- Short shaft that passes torque from one belt pulley to another in a robot's wrist drive.
- All positions are from the inner face of the first ball bearing.
- Bearings: 7 mm bore at 0 to 5 mm; 8 mm bore at 24 to 29 mm. They are pressed into their seats by the outer rings, so the shaft must slide into them.
- Pulleys: two of 8 mm bore, side by side, at 33.5 to 45.5 mm and 45.5 to 57.5 mm, keyed with 2 mm wide keys.
- A further belt runs in the plane from 60.5 mm on.
- Torque between the pulleys: 1.1 Nm peak. Each belt pulls with up to 116 N; the outer one acts at 51.5 mm.
- Up to 5,200 rpm, reversing.
- 400 a year.

Both pulleys overhang the second bearing. If only the outer belt is tight, the bending moment at that bearing's middle is 116 N × 25 mm = 2.9 Nm, and in the 8 mm shaft 2,900 / 50 = 58 MPa. 42CrMo4 takes this without hardening.

The shaft is turned and its bearing seats are ground to slide into the bearings. Between the bearings it is 9 mm across for 19 mm. The two shoulders lie against the inner rings and hold the shaft endways, without clips.

One keyway, 18 mm long and 1.2 mm deep, serves both pulleys with a single key. This lines them up, and the torque goes straight from one to the other.

The shaft ends flush with the outer pulley at 57.5 mm, 3 mm short of the next belt's plane. A centre hole in this end supports the slender piece on the lathe.

CAD program (FreeCAD, mm):

```python
"""Countershaft, along z. The inner face of the first bearing lies at z = 48: the brief's positions are z less 48."""

import math
import FreeCAD as App
import Part
from FreeCAD import Vector

CENTRE_HOLE = 3
PULLEY_FACE, PULLEY_RIM = 10.5, 1.5
SMALL_KEY, SMALL_KEY_RISE = 2, 0.8  # DIN 6885, 2 x 2, on a shaft of 8

PULLEY_Y = (-81.5, -93.5, -107)  # where the pulleys of the three belts begin
COUNTER_Y = (-47, -77)
COUNTER_BEARINGS = (-COUNTER_Y[0] + 1, -COUNTER_Y[1] - 5)
SHAFT_7 = 7
SHAFT_8 = 8


def spun(profile):
    """A revolve of corners (r, z) about z."""
    points = [Vector(r, 0, z) for r, z in profile]
    face = Part.Face(Part.makePolygon(points + points[:1]))
    return face.revolve(Vector(0, 0, 0), Vector(0, 0, 1), 360)


def stepped(z, *steps, lead=0.5):
    """Corners of a run of diameters from z, given as (d, where it ends), chamfered at both ends."""
    points = []
    for d, end in steps:
        points += [(d / 2, z), (d / 2, end)]
        z = end
    (r0, z0), (r1, z1) = points[0], points[-1]
    return [(r0 - lead, z0), (r0, z0 + lead), *points[1:-1], (r1, z1 - lead), (r1 - lead, z1)]


def centred(outside):
    """A slender shaft, with a centre hole of 60 degrees in its upper end."""
    end = outside[-1][1]
    return spun([(0, outside[0][1]), *outside, (CENTRE_HOLE / math.sqrt(3), end), (0, end - CENTRE_HOLE)])


def keyway(z, length):
    height = SMALL_KEY - SMALL_KEY_RISE + 0.2
    corner = Vector(4 + SMALL_KEY_RISE - SMALL_KEY, -SMALL_KEY / 2, z - length / 2)
    box = Part.makeBox(height, SMALL_KEY, length, corner)
    upright = [e for e in box.Edges if e.BoundBox.XLength > height / 2]
    return box.makeFillet(SMALL_KEY / 2 - 0.05, upright)


COUNTERSHAFT = centred(stepped(COUNTER_BEARINGS[0], (SHAFT_7, COUNTER_BEARINGS[0] + 5), (9, COUNTER_BEARINGS[1]), (SHAFT_8, -PULLEY_Y[1] + PULLEY_RIM + PULLEY_FACE), lead=0.3))
COUNTER_KEY = (-PULLEY_Y[1] - 1, 18)

result = COUNTERSHAFT.cut(keyway(*COUNTER_KEY))
Part.show(result)
```
